Gears in a small servo turn on fixed steel pins whose ends are held in a glass-filled nylon case. This part goes between pin end and case.
- Pin: Ø3 h5, hardened, entering by at least 1.9 mm. It is put in by hand and must not rock.
- Seat in the case: blind bore Ø4.96, 2.1 mm deep.
- A steel gear turns against the part's outer face, which must stand 0.3 mm above the seat's mouth.
- Side load from the pin: up to 255 N, for seconds.
- It must stay put in the nylon when the pin is pulled out for service.
- Greased, in a closed case.
- Three per servo, 60,000 a year.

Pressed straight into nylon, the pin would bear 255 N on 3 × 1.9 mm, or 45 MPa, and the gear would rub on plastic. A bush 5 mm across lowers the pressure on the case to 24 MPa and gives the gear a metal face.

Free-cutting brass C360 suits both jobs: it runs well against greased steel and turns quickly from bar. The length is 2.4 mm, the seat's depth plus the 0.3 mm that must stand proud.

The bore is reamed to 3.01, so the pin slides in with about a hundredth of play. A 0.2 mm chamfer at the outer end guides it. The outside is knurled to 5.2 mm over the crests, so they bite 0.12 mm a side into the nylon. Bore and thrust face are cut in one chucking, which keeps them square to each other.

The model, in FreeCAD:

```python
"""Pin bush. Knurled outside; the knurl is not drawn. BUSH_D is its mean diameter, and its crests stand 0.1 higher a side. The pin enters at its upper end, which is also the gear's thrust face."""

import FreeCAD as App
import Part
from FreeCAD import Vector

BUSH_D = 5.0
BUSH_L = 2.4
BUSH_BORE = 3.01
GEAR_EDGE = 0.2


def turned(profile):
    """A profile of (radius, z) revolved about z."""
    points = [Vector(r, 0, z) for r, z in profile]
    face = Part.Face(Part.makePolygon(points + points[:1]))
    return face.revolve(Vector(0, 0, 0), Vector(0, 0, 1), 360)


def band(diameter, z0, z1, edge=GEAR_EDGE):
    """The outside of a turned disc with both edges broken."""
    r = diameter / 2
    return [(r - edge, z0), (r, z0 + edge), (r, z1 - edge), (r - edge, z1)]


result = turned([(BUSH_BORE / 2, 0), *band(BUSH_D, 0, BUSH_L),
                 (BUSH_BORE / 2 + GEAR_EDGE, BUSH_L), (BUSH_BORE / 2, BUSH_L - GEAR_EDGE)])
Part.show(result)
```
